A pneumatic swing drive of 20 N m turns this shaft, which swings two hooks under the edge of an empty pallet. From the shaft's middle, the drive's hub has a 20 mm bore and a keyway for a 6 × 6 × 22 mm key and reaches 43 mm each way, two plain bearings of 20.1 mm bore and 25 mm width are centred at 123 mm, and the hooks, 10 mm thick, begin at 136 mm and must turn with the shaft without slip. The pallet weighs 25 kg, the drive is the only thing that limits the torque if a hook jams, and 600 are needed a year.

Bright C45 bar of 20 mm already fits the hub and both bearings, so the diameter needs no turning. The lathe only faces the bar to 291 mm and taps an M6 in each end. Torsion is mild: 16 × 20,000 / (π × 20³) = 13 MPa.

Two flats, 15 mm across, are milled at each end to drive the hooks. If one hook jams and takes all 20 N m, they see about 70 MPa. The ends stop 0.5 mm short of the hooks' outer faces, so a screw and washer clamp the hook and not the shaft.

The keyseat in the middle is 3.6 mm deep, and the key's flank bears about 52 MPa.

The part in FreeCAD (millimetres):

```python
"""Hook shaft."""

import math
import FreeCAD as App
import Part
from FreeCAD import Vector

PITCH = {3: 0.5, 4: 0.7, 5: 0.8, 6: 1, 8: 1.25, 9.73: 0.907, 10: 1.5, 12: 1.75, 13.16: 1.337, 16: 2, 20: 2.5, 24: 3, 25: 1.5, 36: 3}

HOOK_KEY = (6, 6, 22)
HOOK_Y = 136
HOOK_THICK = 10
HOOK_R = 10
HOOK_END = HOOK_Y + HOOK_THICK - 0.5
HOOK_CHAMFER = 0.5
HOOK_FLATS = 15
HOOK_THREADS = [(sign, sign * HOOK_END, 6, 18) for sign in (1, -1)]


def tap_drill(d):
    return round(d - PITCH[d] + 0.01, 1)


def drill(sign, at, d, depth):
    """A tapped hole as its tools leave it."""
    way = Vector(0, 0, -sign)
    face = Vector(0, 0, at)
    r = tap_drill(d) / 2
    bottom = depth + 2 * PITCH[d]
    thread = Part.makeCylinder(d / 2, depth + 2, face - way * 2, way)
    core = Part.makeCylinder(r, bottom, face, way)
    tip = Part.makeCone(r, 0, r * math.tan(math.radians(31)), face + way * bottom, way)
    return thread.multiFuse([core, tip])


def key_plan(key, y):
    r, h = key[0] / 2, (key[2] - key[0]) / 2
    a, b, c, d = Vector(-r, y, -h), Vector(r, y, -h), Vector(r, y, h), Vector(-r, y, h)
    return Part.Face(Part.Wire([
        Part.Arc(a, Vector(0, y, -h - r), b).toShape(),
        Part.LineSegment(b, c).toShape(),
        Part.Arc(c, Vector(0, y, h + r), d).toShape(),
        Part.LineSegment(d, a).toShape(),
    ]))


# The seam lies at -Y, where the flats remove it from both ends
shaft = Part.makeCylinder(HOOK_R, 2 * HOOK_END, Vector(0, 0, -HOOK_END))
shaft = shaft.rotated(Vector(0, 0, 0), Vector(0, 0, 1), -90)
shaft = shaft.makeChamfer(HOOK_CHAMFER, [e for e in shaft.Edges if isinstance(e.Curve, Part.Circle)])

cuts = []
for y in (HOOK_FLATS / 2, -12):
    for z in (HOOK_Y, -HOOK_Y - HOOK_THICK):
        cuts.append(Part.makeBox(24, 12 - HOOK_FLATS / 2, HOOK_THICK, Vector(-12, y, z)))

key_floor = HOOK_R - 0.6 * HOOK_KEY[1]
cuts.append(key_plan(HOOK_KEY, key_floor).extrude(Vector(0, 12 - key_floor, 0)))
cuts += [drill(*thread) for thread in HOOK_THREADS]

result = shaft.cut(cuts).removeSplitter()
Part.show(result)
```
